The drive of a vacuum gate valve moves inside an upright frame that is open on two opposite sides. Each side needs a closure that keeps fingers out and grease in. It comes off for greasing the tracks and setting switches.

Make 600 a year, two per valve, for a clean room and up to 120 °C. Sizes start at the middle of the frame's lower edge, and both sides are alike:

- The frame's face is flat, 292 mm wide up to a height of 94.5 mm. It then slopes out to 306 mm wide at 98.5 mm.
- A housing overhangs the face from 196.5 mm up.
- M3 threads sit at (±65, 4.5), (±144, 106.5), (±65, 181.5) and (±140, 187.5) mm.
- Some screw heads inside the frame end only 0.35 mm behind the face.
- Closure and screws together may stand out 7.5 mm.
- It carries no load but a hand's push.

On a flat frame, with only a hand's push to bear, a flat laser-cut sheet is enough. Its back stays plain, as inner screw heads end 0.35 mm behind the frame's face. Bare 5052 aluminium does not rust and has no paint to shed in a clean room.

The sheet is 2 mm thick. With 1.65 mm button heads it stands out 3.65 mm of the 7.5 mm allowed.

It is 291 mm wide below and 305 mm above, with a step at 95.5 mm. A 3.5 mm chamfer on the step's outer corners roughly follows the frame's slope. The top edge stops at 196 mm, 0.5 mm under the housing. The eight holes are 3.4 mm, so the sheet can shift 0.2 mm on its screws and still not touch the housing.

Outline and holes are symmetrical left to right, so one part fits both sides. The lower corners are chamfered and the upper ones rounded, 2 mm each.

The part in build123d (millimetres):

```python
"""Cover. Flat in its own plane: x across the frame's face, y up from the middle of the frame's lower edge."""

from build123d import *

TOP_T = 16
COLUMN_H = 173
BASE_T = 7.5
WAIST_H = 87
WAIST_STEP = 7
COVER_T, COVER_INSET, COVER_CORNER, COVER_SHOULDER, COVER_ROOT_R = 2, 0.5, 2, 3.5, 1.5
Z_BASE = 23.5
Z_COLUMN = Z_BASE + BASE_T
Z_TOP = Z_COLUMN + COLUMN_H
Z_HOUSING = Z_TOP + TOP_T
COVER_SCREWS = {"top": [(140, Z_HOUSING - 9), (65, Z_HOUSING - 15)], "column": [(144, Z_HOUSING - 90)], "base": [(65, Z_COLUMN - 3)]}  # y, z
GUIDE_Y = 71
GUIDE_T = 12
COLUMN_L = 70
Y_COLUMN = GUIDE_Y + GUIDE_T
BASE_L = 2 * (Y_COLUMN + COLUMN_L - WAIST_STEP)
CLEAR = {3: 3.4, 4: 4.5, 5: 5.5, 6: 6.6, 8: 9}
SIDES = (-1, 1)


def both(*sizes):
    return [side * size for size in sizes for side in SIDES]


def span(us, vs, mode=Mode.ADD):
    """Adds the rectangle between two pairs of coordinates to the sketch being built."""
    with Locations((sum(us) / 2, sum(vs) / 2)):
        Rectangle(abs(us[1] - us[0]), abs(vs[1] - vs[0]), mode=mode)


narrow, top, step = BASE_L / 2 - COVER_INSET, Z_HOUSING - Z_BASE - COVER_INSET, BASE_T + WAIST_H + 1
with BuildPart() as part:
    with BuildSketch() as flat:
        span(both(narrow), (COVER_INSET, step))
        span(both(narrow + WAIST_STEP), (step, top))
        chamfer(flat.vertices().group_by(Axis.Y)[0], COVER_CORNER)
        fillet(flat.vertices().group_by(Axis.Y)[-1], COVER_CORNER)
        corners = flat.vertices().filter_by_position(Axis.Y, step, step).sort_by(Axis.X)
        chamfer([corners[0], corners[-1]], COVER_SHOULDER)
        fillet(flat.vertices().filter_by_position(Axis.Y, step, step).sort_by(Axis.X)[1:3], COVER_ROOT_R)
        with Locations(*[(end * y, z - Z_BASE) for row in COVER_SCREWS.values() for y, z in row for end in SIDES]):
            Circle(CLEAR[3] / 2, mode=Mode.SUBTRACT)
    extrude(amount=COVER_T)

result = part.part
```
